Background: a belt conveyor runs on two hollow drums. Near each end of a drum, one of these joins the drum's shell to the shaft inside it.

- Shaft diameter 40 mm.
- Shell bore 126 mm, the same in both drums.
- Its outer side lies 10 mm inside the shell's end.
- The driven drum passes up to 170 Nm from shaft to shell. A gear motor turns its shaft from one end.
- The drum's running surface is ground true afterwards, so this part need not centre the shell closely.
- The second one to go in closes the drum, and the joint is made hot.
- Four per machine, 100 a year.

Torque goes from a 40 mm shaft to a 126 mm bore, and a plain welded disc does that with the least work. I cut it by laser from 10 mm S235 plate. As both shells have the same bore, one disc serves both drums.

At peak the disc next to the gear motor takes nearly all of the 170 Nm, as the shaft between the discs twists far more easily than the shell. At the shaft's 20 mm radius that is 8.5 kN round a 126 mm circumference, or 68 N per millimetre of weld, which is little. The 10 mm thickness gives room for a weld and keeps the disc flat as it cools.

The outside is 125.6 mm and the hole 40.4 mm. This leaves 0.2 mm all round at both joints, so a laser-cut edge slides in without machining. An 11 mm hole between shaft and rim lets hot air out while the last seam is closed; otherwise the air would blow through the molten weld.

CAD program (OpenSCAD, mm):

```openscad
// Drum disc.

$fn = 192;

DRUM_D = 140;
SHAFT_D = 40;
DRUM_WALL = 7;
DISC_T = 10;
VENT_D = 11;
eps = 0.01;

// Holes through a sheet that lies on z = 0.
module pierce(d, points, t) {
    for (p = points)
        translate([p[0], p[1], -eps])
            cylinder(d = d, h = t + 2 * eps);
}

module disc(bore, shaft) {
    difference() {
        cylinder(r = bore / 2 - 0.2, h = DISC_T);
        pierce(shaft + 0.4, [[0, 0]], DISC_T);
        pierce(VENT_D, [[0, (bore + shaft) / 4]], DISC_T);  // vent for welding
    }
}

disc(DRUM_D - 2 * DRUM_WALL, SHAFT_D);
```
